- Half of a robot's hollow forearm, the one that the elbow's drive turns.
- Datum: the elbow axis and the arm's mid-plane; x runs along the forearm, whose axis lies at y = -22 mm.
- Drive: 57 mm across, fills 30 mm to this side. Its output face is at 31 mm, with a 10 mm pilot, six M3 threads on a 27 mm circle and three 4 mm pins at radius 12.6 mm.
- The upper arm's cheek stands 40.5 mm from the mid-plane.
- The other half joins at the mid-plane. Its M3 screws come through at x = 79, 104 and 128, and a 4 mm dowel at x = 62 sets the two together.
- A wrist flange's tongue, 8 mm thick, is clamped between them from x = 98, with a 4 mm dowel at x = 116. Its 57 mm disc starts at x = 159.
- A trim strip, 0.8 mm thick and about 65 mm long, is taped into the outside over the screw holes.
- Torque: 13 N m held, 40 at peak.
- 1,500 a year.

The half must reach from a face beside the drive to a round flange on an offset axis. Die casting in A380 gives that shape in one shot, with 2.5 mm walls and 1.5° of draft. The head's cheek is 5 mm thick, 1.6 mm is left under the trim strip, and the end face at the flange has 0.6° of draft.

At the elbow a cup reaches in to the output's face and ends in a 4 mm floor, milled flat. The screws go in from outside. At 40 N m each must hold 40 / (6 × 0.0135) = 494 N by friction, and the drive's pins stand behind them.

The head is 40 mm deep, which leaves 0.5 mm to the upper arm's cheek. From there an eight-sided beam tapers toward the wrist, where the bending is least, and then flares out to the flange's 57 mm.

This half has the threads, so the screws come from the other side. The dowel at x = 62 is pressed in here. The one at x = 116 belongs to the tongue, so its hole is reamed to 4.02 mm.

The model, in build123d:

```python
"""Forearm right. It is drawn upward from the mid-plane and mirrored at the end, so the finished half lies at negative z."""

import math
from collections import namedtuple
from functools import cache
from build123d import *

FOREARM_OFFSET = 22
RING_FIT = 0.01
EDGE = 0.3
DOWEL_PLAY = 0.02
DRAFT = 1.5
STOCK = 0.5
SEAM = 0.1
PITCH = {2: 0.4, 2.5: 0.45, 3: 0.5, 4: 0.7, 5: 0.8, 12: 0.75}
CLEAR = {2: 2.2, 2.5: 2.7, 3: 3.4, 4: 4.5, 5: 5.5}
BARREL_R, HOUSING_L, COVER_L, STAGE = 28.5, 40, 7, 13   # STAGE: what the second gear stage adds
OUTPUT_Z = 1
PILOT_R = 5
BOLT_R = 13.5
MODULE = 0.4
Stage = namedtuple("Stage", "sun planet width")
FAST, SLOW = Stage(12, 48, 5), Stage(18, 45, 7)          # 10:1 and 7:1
PIN_D = 4
PIN_Z = 3.9
LARGE_L = HOUSING_L + STAGE + COVER_L
DRUM = LARGE_L / 2                                                  # the elbow's drive reaches so far to each side
IDLER_R = 12
IDLER_W = 5
BLEND = 3
CUP_R = 19
CUP_BORE_R = 16.6
CUP_FLOOR = 4
IDLER_HUB_R = 15.5
STRIP_T = 0.8
SPINE_Z = 4
FORE_ROOT, FORE_TIP, FORE_BEVEL, FORE_WALL = (54, 17, 22.6), (142, 14.3, 15.4), 6.7, 2.5      # x, half depth, half width
HEAD, HEAD_BLENDS = [(14.6, -32.2), (54, -39), (69, -22), (68, -6.5), (32.6, 10.6)], [(43, -36, 28), (58, -2, 26)]
HEAD_Z = 40
HEAD_R = (45, 63)
HEAD_CHEEK_Z = 35
HEAD_CLEAR_R = 31
ELBOW_IDLER_Z = 33.5
CONE_X = (140, 157)
FLANGE_X = 159
FORE_STRIP = [(68, -6), (133, -4.3), (133, 4.3), (71, 6)]
FORE_SCREWS, FORE_SEAT_Z = [(79, 0), (104, SPINE_Z), (128, SPINE_Z)], 5      # x and the boss's face
FORE_DOWELS = [(62, SEAM), (116, SPINE_Z)]                          # they set the halves to each other, and the second the flange too


def polar(r, degrees, about=(0, 0)):
    return about[0] + r * math.cos(math.radians(degrees)), about[1] + r * math.sin(math.radians(degrees))


def lean(height, degrees=DRAFT):
    return height * math.tan(math.radians(degrees))


def orbit(stage):
    return MODULE * (stage.sun + stage.planet) / 2


def outline(points, radius=0, plane=Plane.XY, inset=0):
    """A polygon, drawn in by inset, with its corners rounded."""
    with BuildSketch() as sketch:
        Polygon(*points, align=None)
        if inset:
            offset(amount=-inset, kind=Kind.INTERSECTION)
        if radius:
            fillet(sketch.vertices(), radius)
    face = sketch.face()
    return plane * (face if face.normal_at().Z > 0 else -face)


def section(points):
    """The half section (r, z) of a round piece."""
    return outline(points, plane=Plane.XZ)


def facet(a, b, c, inset=0):
    """The plane through three points, facing up, sunk by inset."""
    normal = (Vector(b) - Vector(a)).cross(Vector(c) - Vector(a)).normalized()
    return Plane(a, z_dir=normal if normal.Z > 0 else -normal).offset(-inset)


Bore = namedtuple("Bore", "at along d depth tap thread sink ream flat", defaults=(0, 0, 0, 0, False))
UP, DOWN = (0, 0, 1), (0, 0, -1)


def tapped(at, along, size, length, through=False):
    drill = round(size - PITCH[size], 2 if size < 4 else 1)
    return Bore(at, along, drill, length + (4 if through else 2) * PITCH[size] + 0.3 * drill, size, length + 2 * PITCH[size] * through)


def passing(at, along, d, length, sink=0):
    return Bore(at, along, d, length + 0.3 * d + 0.5, sink=sink)


def reamed(at, along, d, length, lead=EDGE):
    return Bore(at, along, round(d - (0.2 if d < 13 else 0.5), 1), length + 0.3 * d + 1.5, sink=lead and round(d + 2 * lead, 1), ream=d)


def counterbore(at, along, d, depth):
    return Bore(at, along, d, depth, flat=True)


def drill(bores):
    """Cuts the holes out of the piece that is being built."""
    tools = []
    for b in bores:
        r = (b.ream or b.d) / 2
        wall = [(b.tap / 2, b.thread), (r, b.thread)] if b.tap else []
        top = b.tap / 2 or r
        mouth = [(b.sink / 2, 0), (top, b.sink / 2 - top)] if b.sink else []
        start = b.sink / 2 or top
        profile = [(0, -1), (start, -1), *mouth, *wall, (r, b.depth - 0.6 * r * (not b.flat)), (0, b.depth)]
        tools.append(Plane(b.at, z_dir=b.along) * Solid.revolve(section(profile), 360, Axis.Z))
    add(tools, mode=Mode.SUBTRACT)


def output_holes(face, length, stage, seat=0):
    """What a link needs to sit on a drive's output: holes for six M3, for the drive's three pins and for the pilot.
    The pins' holes stop short and shut the pins in; in a 4 mm floor only the drill's point breaks through, 1.1 mm wide."""
    bolts = [polar(BOLT_R, a) for a in range(30, 360, 60)]
    z, along = (face + length, DOWN) if seat else (face, UP)
    pin = passing(None, UP, PIN_D + 0.1, length if stage is FAST else PIN_Z - OUTPUT_Z - EDGE, sink=PIN_D + 0.7)
    return [*(counterbore((*p, z), along, 6, seat) for p in bolts if seat), *(passing((*p, z), along, CLEAR[3], length) for p in bolts),
            *(pin._replace(at=(*polar(orbit(stage), a), face)) for a in (0, 120, 240)), reamed((0, 0, face), UP, 2 * PILOT_R, length)]


def edges_near(part, points):
    return [part.edges().sort_by(lambda e: (e.position_at(0.5) - Vector(p)).length)[0] for p in points]


def cone(at, low, high, r, way=1, degrees=DRAFT):
    """A drafted boss or core, of radius r at low, that widens upward (way 1) or downward (-1)."""
    return Solid.make_cone(r, r + way * lean(high - low, degrees), high - low, Plane((*at, low)))


def sunk(face, floor, depth, degrees=3):
    """A drafted recess over an outline that holds at its floor."""
    return Solid.extrude_taper(Pos(0, 0, floor) * face, (0, 0, depth), -degrees)


def idler_seat(z):
    """The hub's face and the seat of a ball bearing 6802, with its lead-in."""
    r = IDLER_R - RING_FIT / 2
    return section([(0, 0), (IDLER_HUB_R + 1, 0), (IDLER_HUB_R + 1, z), (r + STOCK, z), (r, z + STOCK), (r, z + IDLER_W), (0, z + IDLER_W)])


FORE_SIDE = Plane((0, -FOREARM_OFFSET, FORE_ROOT[2] + FORE_ROOT[0] * (FORE_ROOT[2] - FORE_TIP[2]) / (FORE_TIP[0] - FORE_ROOT[0])),
                  x_dir=(FORE_TIP[0] - FORE_ROOT[0], 0, FORE_TIP[2] - FORE_ROOT[2]),
                  z_dir=(FORE_ROOT[2] - FORE_TIP[2], 0, FORE_TIP[0] - FORE_ROOT[0]))


def fore_section(x, wall):
    """Half of the beam's octagon."""
    part = (x - FORE_ROOT[0]) / (FORE_TIP[0] - FORE_ROOT[0])
    deep, wide = (a + (b - a) * part - wall for a, b in zip(FORE_ROOT[1:], FORE_TIP[1:]))
    bevel = FORE_BEVEL - 0.6 * wall
    side = [(deep + lean(1), -1), (deep - lean(wide - bevel), wide - bevel), (deep - bevel, wide)]
    with BuildSketch(Plane((x, -FOREARM_OFFSET, 0), x_dir=(0, 1, 0), z_dir=(1, 0, 0))) as sketch:
        Polygon(*side, *((-y, z) for y, z in side[::-1]), align=None)
        fillet([v for v in sketch.vertices() if v.Y > 0], 3.5 - wall)
    return sketch.sketch.face()


@cache
def fore_form(wall=0):
    """The skin of one half: head, tapering beam and the funnel behind the flange; with wall, the room inside."""
    near, far = (r - 1.35 * wall for r in HEAD_R)
    run, top = (far - near) / 20, HEAD_CHEEK_Z if wall else HEAD_Z
    with BuildPart() as head:
        with BuildSketch():
            Polygon(*HEAD, (0, 0), align=None)
            Circle(BARREL_R + lean(HEAD_Z))
            if wall:
                offset(amount=-wall, kind=Kind.INTERSECTION)
        extrude(amount=top, taper=DRAFT)
        revolve(section([(0, -1), (near + run * (HEAD_Z + 1), -1), (near, HEAD_Z), (0, HEAD_Z)]), Axis.Z, mode=Mode.INTERSECT)
        if not wall:
            fillet(edges_near(head, HEAD_BLENDS), BLEND - 0.5)
    with BuildPart() as beam:
        loft([fore_section(FORE_ROOT[0] - 14, wall + 0.1), fore_section(FORE_TIP[0] + 8, wall + 0.1)], ruled=True)
        split(bisect_by=facet((*HEAD[0], 0), (*HEAD[1], 0), (HEAD[0][0], HEAD[0][1] + lean(HEAD_Z), HEAD_Z), wall + 0.1), keep=Keep.BOTTOM)
    start, end = (x + 0.4 * wall for x in CONE_X)
    funnel = [(start, 0), (start, FORE_TIP[1] - 1 - wall), (end, BARREL_R - wall), (FLANGE_X + wall, BARREL_R - wall), (FLANGE_X + wall, 0)]
    with BuildPart() as part:
        add(head.part)
        add(beam.part)
        revolve(outline([(x, -FOREARM_OFFSET - r) for x, r in funnel]), Axis((0, -FOREARM_OFFSET, 0), (1, 0, 0)))
        split(bisect_by=Plane.XY)
        split(bisect_by=Plane((FLANGE_X + wall, 0, 0), z_dir=(1, 0, lean(1, 0.6))), keep=Keep.BOTTOM)
    return part.part


@cache
def fore_room(driven):
    with BuildPart() as part:
        add(fore_form(FORE_WALL))
        add(cone((0, 0), 0, HEAD_CHEEK_Z, HEAD_CLEAR_R + 1.5, -1))
        for bosses, r in ((FORE_SCREWS, 4.8), (FORE_DOWELS, 3.3)):
            add([cone((x, -FOREARM_OFFSET), max(z - STOCK, SEAM), HEAD_Z, r) for x, z in bosses], mode=Mode.SUBTRACT)
        if driven:
            add(cone((0, 0), DRUM + OUTPUT_Z - STOCK, HEAD_Z, CUP_R, degrees=3), mode=Mode.SUBTRACT)
        else:
            add(cone((0, 0), ELBOW_IDLER_Z - STOCK, HEAD_Z, IDLER_HUB_R, degrees=3), mode=Mode.SUBTRACT)
            add(cone((0, 0), ELBOW_IDLER_Z - 1, ELBOW_IDLER_Z + IDLER_W - STOCK, IDLER_R - 0.4, -1, 3))
    return part.part


FORE_WAY = -22        # on the other half, the cable leaves the elbow in this direction


@cache
def fore_casting(driven):
    with BuildPart() as part:
        add(fore_form())
        split(bisect_by=Plane.XY.offset(SEAM))
        add(fore_room(driven), mode=Mode.SUBTRACT)
        add([cone((x, -FOREARM_OFFSET), 0, 1, 4.7) for x, z in FORE_SCREWS if not z])       # these bosses meet across the seam
        add(FORE_SIDE * sunk(outline(FORE_STRIP, 2), -STRIP_T - 0.2, 2, 8), mode=Mode.SUBTRACT)
        add([cone((x, -FOREARM_OFFSET), z + FORE_SEAT_Z, 24, 3) for x, z in FORE_SCREWS], mode=Mode.SUBTRACT)
        if driven:
            add(cone((0, 0), DRUM + OUTPUT_Z + CUP_FLOOR, HEAD_Z + 1, CUP_BORE_R, degrees=3), mode=Mode.SUBTRACT)
        else:
            add(cone((0, 0), ELBOW_IDLER_Z + IDLER_W - 1.5, HEAD_Z + 1, IDLER_R - 1.5, degrees=3), mode=Mode.SUBTRACT)
            add(Rot(0, 0, FORE_WAY) * sunk(outline([(17.5, -3.2), (30, -3.2), (30, 3.2), (17.5, 3.2)], 1.5), HEAD_CHEEK_Z - 1, 7), mode=Mode.SUBTRACT)
    return part.part


def fore_holes(driven):
    mouths = [(x, -FOREARM_OFFSET, z) for x, z in FORE_SCREWS]
    holes = [reamed((x, -FOREARM_OFFSET, z), UP, 4 + DOWEL_PLAY * (not driven or z == SPINE_Z), 6) for x, z in FORE_DOWELS]
    if driven:
        return [*holes, *(tapped(p, UP, 3, FORE_SEAT_Z, True) for p in mouths), *output_holes(DRUM + OUTPUT_Z, CUP_FLOOR, SLOW)]
    return holes + [passing(p, UP, CLEAR[3], FORE_SEAT_Z) for p in mouths]


driven = True

with BuildPart() as part:
    add(fore_casting(driven))
    add([Solid.make_cylinder(5.2, z, Plane((x, -FOREARM_OFFSET, 0))) for x, z in FORE_SCREWS + FORE_DOWELS if z == SPINE_Z],
        mode=Mode.SUBTRACT)
    if driven:
        add(Solid.make_cylinder(CUP_R + 1, DRUM + OUTPUT_Z), mode=Mode.SUBTRACT)
    else:
        revolve(idler_seat(ELBOW_IDLER_Z), Axis.Z, mode=Mode.SUBTRACT)
    drill(fore_holes(driven))
    if driven:
        mirror(about=Plane.XY, mode=Mode.REPLACE)

result = part.part
```
